Each rotor of a small toy drone is driven through a right-angle gear pair. The pinion exists; we need the large gear, 800,000 a year.

Heights in mm are from the arm's underside, radii from the upright rotor shaft.

- Pinion: nylon, 8 teeth, module 0.3, 20°, profile shift +0.55, tip diameter 3.24. Its axis is horizontal at height 5 and crosses the shaft's. It spans radii 4.4 to 7.6.
- Reduction: 5 to 1.
- Shaft: 1.5 diameter with a knurl 0.1 proud. A 2.2 collar ends at height 3.65.
- Upper bearing: its underside is at 10.2, and its inner ring is 2.4 across.
- Housing: 7.3 inside radius at the gear.

The gear passes up to 5.2 mN m at as much as 7,700 rpm. It also passes the rotor's lift, 0.39 N, from the collar to the bearing's inner ring. It runs dry.

Five to one on 8 teeth means 40 teeth, cut into the underside of a ring so that they face the pinion below. They lie between radii 5.9 and 6.85, which leaves about 0.4 mm to the housing. At 5.2 mN m the tooth force is 5.2 / 6.4 = 0.8 N.

Acetal runs well against nylon without grease, and moulding forms the teeth and bore from one side at no cost per tooth. Each tooth gap changes its flank angle along the radius to suit the pinion's rolling circle there. A backlash of 0.09 mm is built in.

The hub fills the height from the collar at 3.65 to the bearing at 10.2, so lift passes straight through it. Its top narrows to 2.2 mm and touches only the bearing's inner ring. The 1.48 mm bore is pressed over the knurl. A 0.9 mm web joins hub and ring above the pinion.

The model, in FreeCAD:

```python
"""Crown gear."""

import math
import FreeCAD as App
import Part
from FreeCAD import Vector

WALL = 1.0
KNURL_PRESS = 0.02  # under a knurl, whose crests stand 0.1 proud on each side
POD_DECK = 13.2
MOTOR_Z = 5
MODULE, PINION_TEETH, CROWN_TEETH, PRESSURE_ANGLE, SHIFT, BACKLASH = 0.3, 8, 40, 20, 0.55, 0.09
RATIO = CROWN_TEETH / PINION_TEETH
PINION_TIP = 1.62
CROWN_IN, CROWN_OUT, CROWN_TIP, CROWN_ROOT, GEAR_HUB_D = 5.9, 6.85, 1.1, 1.75, 3.4  # tip and root: above the pinion's axis, which is at MOTOR_Z
CROWN_BACK = MOTOR_Z + CROWN_ROOT + 1.1
SHAFT_D = 1.5
COLLAR_D = 2.2
COLLAR_H = 0.6
BEARING_W = 2
BEARING_Z = (WALL, POD_DECK - WALL - BEARING_W)
END_PLAY = 0.05  # all under the collar: the lift holds the gear against the upper bearing, where the mesh is true
COLLAR_Z = BEARING_Z[0] + BEARING_W + END_PLAY


def both_sides(half):
    """A symmetric outline from its right half, which runs from the bottom up."""
    return [*half, *((-p[0], *p[1:]) for p in reversed(half) if p[0])]


def turned(points):
    """Revolves a profile of (radius, z) about z."""
    profile = Part.makePolygon([Vector(r, 0, z) for r, z in [*points, points[0]]])
    return Part.Face(profile).revolve(Vector(0, 0, 0), Vector(0, 0, 1), 360)


BASE_R = MODULE * PINION_TEETH / 2 * math.cos(math.radians(PRESSURE_ANGLE))


def tooth_angle(r):
    """Half the angle that a pinion tooth fills at the radius r."""
    involute = lambda a: math.tan(a) - a
    alpha = math.radians(PRESSURE_ANGLE)
    return (math.pi / 2 + 2 * SHIFT * math.tan(alpha)) / PINION_TEETH + involute(alpha) - involute(math.acos(min(BASE_R / r, 1)))


def crown_gap(r):
    """At each radius the crown gear is a rack whose pressure angle suits the pinion's rolling circle there."""
    rolling = r / RATIO
    slope = math.tan(math.acos(BASE_R / rolling))
    flank = lambda h: (rolling * tooth_angle(rolling) + BACKLASH / 2 + (rolling - h) * slope, MOTOR_Z + h)
    points = both_sides([flank(CROWN_TIP - 0.05), flank(PINION_TIP - 0.05), (0.11, MOTOR_Z + CROWN_ROOT)])
    return Part.makePolygon([Vector(r, y, z) for y, z in [*points, points[0]]])


foot, top, web = COLLAR_Z + COLLAR_H, BEARING_Z[1], CROWN_BACK - 0.9
hub, bore = GEAR_HUB_D / 2, (SHAFT_D - KNURL_PRESS) / 2
gear = turned([(bore + 0.2, foot), (hub - 0.1, foot), (hub, web), (CROWN_IN, web), (CROWN_IN, MOTOR_Z + CROWN_TIP), (CROWN_OUT, MOTOR_Z + CROWN_TIP),
               (CROWN_OUT, CROWN_BACK),
               (hub, CROWN_BACK), (hub - 0.05, top - 0.7), (COLLAR_D / 2, top), (bore, top), (bore, foot + 0.2)])
gap = Part.makeLoft([crown_gap(r) for r in (CROWN_IN - 0.05, (CROWN_IN + CROWN_OUT) / 2, CROWN_OUT + 0.02)], True, True)
gaps = [gap.rotated(Vector(0, 0, 0), Vector(0, 0, 1), i * 360 / CROWN_TEETH) for i in range(CROWN_TEETH)]

result = gear.cut(gaps).removeSplitter()
Part.show(result)
```
